Floor, back and front lip of a trolley's electronics bay, it keeps out rain and takes the heat of the power supply. It lies between plates 198 mm apart, each lined with 2 mm foam. From the floor's front edge, bars with M3 threads at ±70 mm lie at 69 and 269; units of 0.55 and 0.9 kg stand at 131 and 221, with M3 at ±60 and ±25 round each. The back rises at 324 and leans 30 degrees forward. Up it lie a 0.42 kg unit at 165, on the same screws, and a bar at 290. Panel parts, as (across, up): mains inlet 27 at (−50, 83), switch 20 at (55, 91), earth M4 at (10, 91), socket 20 at (60, 255), gland 12 at (−60, 255). The bars and their screws carry the earth on to plates and hood. The lip must lie parallel to a front hood that leans back 19 degrees from upright. 150 a year.

One sheet with two bends makes lip, floor and back, so there is no seam where they meet. It is laser-cut with all its holes and then bent, from 2 mm aluminium 5052-H32, which takes an inner radius of 3 without cracking and leads heat from the units screwed flat on it.

The width of 195.4 leaves 1.3 mm on each side. The edges thus press the 2 mm foam by a third and seal without screws along them.

The front bend turns the lip up by 109 degrees, parallel to the hood, and 48 mm of it gives a foam strip something to press on. The rear bend turns 120 degrees, and the back runs up 351.5.

Water that still gets in, or condenses, leaves by six 4 mm holes, at ±86 across and 50, 250 and 304 from the front edge. Both floor bars lie flat on the floor from plate to plate and part it into three strips, so each strip has its own two holes. Two near the rear bend alone would drain only the strip behind the rear bar, and water could stand as high as the bars in the other two, also round the supply and the battery. The earth stud's seat is masked in anodising, so that it meets bare metal. So are the seats of the six screws into the bars, which carry the earth on.

The part in build123d (millimetres):

```python
"""Pan."""

import math
from build123d import *

HOOD_LEAN = 71
PAN_L = 324
PAN_BEND = 120
PAN_BACK = 351.5
PAN_LIP = 48
PAN_BARS = (69, 269)
SKIN_T = 2
SKIN_R = 3
SKIN_W = 195.4
BAR_HOLES = (-70, 70)
MAIN_SWITCH = (55, 91)
DRAINS = [(x, v) for v in (50, 250, 304) for x in (-86, 86)]  # two in each strip, since the floor bars hold water back
BACK_BAR, INLET, EARTH, LEAD_SOCKET, GLAND, CONVERTER_AT = 290, (-50, 83), (10, 91), (60, 255), (-60, 255), 165  # along the back
UNIT_SCREWS = [(u, v) for u in (-60, 60) for v in (-25, 25)]
CHARGER_AT, BATTERY_AT = 131, 221  # along the floor
CLEAR = {1.6: 1.8, 2: 2.4, 2.5: 2.9, 3: 3.4, 4: 4.5, 5: 5.5, 6: 6.6, 8: 9}
AXES = {"X": Vector(1, 0, 0), "Y": Vector(0, 1, 0), "Z": Vector(0, 0, 1)}
MIDDLE = [(0, 0)]
BASED = (Align.CENTER, Align.CENTER, Align.MIN)
CUT = Mode.SUBTRACT


def polar(r, angle, about=(0, 0)):
    return about[0] + r * math.cos(math.radians(angle)), about[1] + r * math.sin(math.radians(angle))


def moved(points, by):
    return [(p[0] + by[0], p[1] + by[1], *p[2:]) for p in points]


def level(axis, at):
    return {"X": Plane.YZ.offset(at), "Y": Plane.XZ.offset(-at), "Z": Plane.XY.offset(at)}[axis]


def seat(axis, at, u=0, v=0, way=1):
    """A place on a level, with its z along the axis (way 1) or against it."""
    return Location(Plane(level(axis, at).from_local_coords((u, v)), x_dir=AXES["Y" if axis == "X" else "X"], z_dir=AXES[axis] * way))


def outline(plane, corners):
    """A closed sketch through corners (u, v). A third number rounds the corner, or chamfers it if it is negative."""
    points, runs = [Vector(c[0], c[1]) for c in corners], []
    for k, corner in enumerate(corners):
        here, size = points[k], corner[2] if len(corner) > 2 else 0
        back, on = (points[k - 1] - here).normalized(), (points[(k + 1) % len(points)] - here).normalized()
        half = math.acos(max(-1, min(1, back.dot(on)))) / 2
        reach = size / math.tan(half) if size > 0 else -size
        crown = here + (back + on).normalized() * (size / math.sin(half) - size) if size > 0 else None
        runs.append((here + back * reach, crown, here + on * reach))
    with BuildSketch(plane) as sketch:
        with BuildLine():
            for (start, crown, end), (following, _, _) in zip(runs, runs[1:] + runs[:1]):
                if crown is not None:
                    ThreePointArc(start, crown, end)
                elif (end - start).length > 1e-6:
                    Line(start, end)
                if (following - end).length > 1e-6:
                    Line(end, following)
        make_face()
    return sketch.sketch


def pad(axis, a, b, corners, mode=Mode.ADD):
    extrude(outline(level(axis, min(a, b)), corners), abs(b - a), dir=AXES[axis], mode=mode)


def boss(axis, a, b, d, spots=MIDDLE, mode=Mode.ADD):
    with Locations(*(seat(axis, min(a, b), *p) for p in spots)):
        Cylinder(d / 2, abs(b - a), align=BASED, mode=mode)


def drill(axis, a, b, d, spots=MIDDLE):
    boss(axis, a, b, d, spots, CUT)


def bent_strip(length, angle, flange, t, r, lip=None):
    """The edge of a sheet whose outside runs along u for length, then turns up by angle for flange. lip: angle and flange of a bend at its start."""
    inside = (length - t * math.tan(math.radians(angle / 2)), t)
    end = polar(flange, angle, (length, 0))
    bend = [(length, 0, r + t), end, polar(t, angle + 90, end), (*inside, r)]
    if lip:
        return bend + [(-u, *rest) for u, *rest in bent_strip(0, *lip, t, r)[-2:0:-1]]
    return [(0, 0), *bend, (0, t)]


BACK = Pos(0, PAN_L, 0) * Rot(PAN_BEND, 0, 0)  # on the pan: y up its back, z inward

with BuildPart() as pan:
    pad("X", -SKIN_W / 2, SKIN_W / 2, bent_strip(PAN_L, PAN_BEND, PAN_BACK, SKIN_T, SKIN_R, (180 - HOOD_LEAN, PAN_LIP)))
    drill("Z", 0, SKIN_T, CLEAR[3], [(x, v) for x in BAR_HOLES for v in PAN_BARS] + moved(UNIT_SCREWS, (0, CHARGER_AT)) + moved(UNIT_SCREWS, (0, BATTERY_AT)))
    drill("Z", 0, SKIN_T, 4, DRAINS)
    with Locations(BACK):
        drill("Z", 0, SKIN_T, CLEAR[3], [(x, BACK_BAR) for x in BAR_HOLES] + moved(UNIT_SCREWS, (0, CONVERTER_AT)))
        drill("Z", 0, SKIN_T, 20.2, [LEAD_SOCKET, MAIN_SWITCH])
        drill("Z", 0, SKIN_T, 12.3, [GLAND])
        drill("Z", 0, SKIN_T, CLEAR[4], [EARTH])  # the earth stud's seat is masked in anodising, and its toothed washer bites into bare metal
        drill("Z", 0, SKIN_T, 27.2, [INLET])

result = pan.part
```
